- Purpose: carries the pivot of a rocking wheel beam on the floor of a transport robot.
- Datum: middle of the pivot, on the upper face of the 3 mm steel floor.
- Pivot pin: 12 mm, level, its axis 47 mm up. It is pushed in from the robot's outer side.
- Beam: 32 mm wide over its bush flanges, underside 30 mm up; it rocks by up to 3 degrees.
- Load at the pin: 600 N vertical and 150 N fore and aft.
- A toothed belt comes from ahead on the inner side, its outer face 28.9 mm from the middle, and turns inward round a pulley beside this piece. The robot's wall is 40 mm away on the outer side.
- With a bearing housing ahead and an upright steel sheet 16 mm behind the middle, the length along the beam must stay under 32 mm.
- The pivot must point squarely across the robot, also after refitting.
- Indoors, some floor dust; 1,000 a year.

Two legs and a tie between them make an H, which is a constant section. So it is a 6063 extrusion, sawn 30 mm long, then drilled and reamed.

The gap is 32.6 mm, which leaves the beam 0.6 of side play. With 10 mm legs the fork is 52.6 wide and stays 2.6 outside the belt's line. The pin presses on the legs with 600 / (2 × 10 × 12) = 2.5 MPa, so the aluminium needs no bushes. Both eyes are reamed in line.

The 6 mm web ties the legs at 20 to 26 mm height. That is 4 mm under the beam, and rocking by 3 degrees uses less than 1 of it over the fork's length.

Four M5 threads in the feet take screws from below the floor. One foot has a hole for a round dowel, the other for a diamond pin with a counterbore for its collar. Together they keep the pivot square whenever the fork is refitted.

CAD program (OpenSCAD, mm):

```openscad
// Arm fork. Stands outside the belt, on a dowel and a diamond pin, and carries the pivot pin.

$fn = 96;
eps = 0.01;

PAN_Z = 23;
CASTER_Y = 120;
TYRE_D = 140;
AXLE_Z = TYRE_D / 2;
BOGIE_TAIL = [-125, -206, 122];
BOGIE_PAD = [-228, 60];
BOGIE_OUT = CASTER_Y + BOGIE_PAD[1] / 2;
BOSS_W = BOGIE_OUT - BOGIE_TAIL[2];
PIN_D = 12;
BUSH_FLANGE = [22, 2];
FORK_GAP = BOSS_W + 2 * BUSH_FLANGE[1] + 0.6;
FORK_LEG = 10;
FORK_L = 30;
FORK_H = 59;
FORK_WEB = [20, 26];
FORK_FIX = 18;
FORK_FILLET = 0.8;
FOOT_THREAD = 11;  // depth of the M5 threads in the feet
FOOT_D = 5;
FOOT_CORE = 4.2;
FOOT_PITCH = 0.8;
PIN_COLLAR_SEAT = [6.5, 1.1];
SIGNS = [1, -1];
DOWEL_D = 4;
DOWEL_DEPTH = 7;

// A blind hole up from z = 0, with the drill's point.
module drilled(d, depth) {
    rotate_extrude()
        polygon([[0, -eps], [d / 2, -eps], [d / 2, depth], [0, depth + 0.3 * d]]);
}

// Blind tapped hole: plain at the major diameter, and drilled on at the core's.
module tapped_hole(d, core, pitch, depth) {
    translate([0, 0, -eps])
        cylinder(d = d, h = depth + eps);
    drilled(core, depth + 3 * pitch);
}

module fork_section() {
    side = FORK_GAP / 2 + FORK_LEG;
    offset(r = FORK_FILLET)
        offset(r = -2 * FORK_FILLET)
            offset(delta = FORK_FILLET)
                difference() {
                    translate([-side, 0])
                        square([2 * side, FORK_H]);
                    translate([-FORK_GAP / 2, -1])
                        square([FORK_GAP, FORK_WEB[0] + 1]);
                    translate([-FORK_GAP / 2, FORK_WEB[1]])
                        square([FORK_GAP, FORK_H - FORK_WEB[1] + 1]);
                }
}

module fork() {
    foot_y = (FORK_GAP + FORK_LEG) / 2;
    difference() {
        rotate([90, 0, 90])
            linear_extrude(FORK_L, center = true)
                fork_section();

        translate([0, 0, AXLE_Z - PAN_Z])
            rotate([90, 0, 0])
                cylinder(d = PIN_D, h = FORK_GAP + 2 * FORK_LEG + 2, center = true);

        for (u = SIGNS, v = SIGNS)
            translate([u * FORK_FIX / 2, v * foot_y, 0])
                tapped_hole(FOOT_D, FOOT_CORE, FOOT_PITCH, FOOT_THREAD);

        for (s = SIGNS)
            translate([0, s * foot_y, 0])
                drilled(DOWEL_D - 0.02, DOWEL_DEPTH);

        translate([0, -foot_y, -eps])
            cylinder(d = PIN_COLLAR_SEAT[0], h = PIN_COLLAR_SEAT[1] + eps);
    }
}

fork();
```
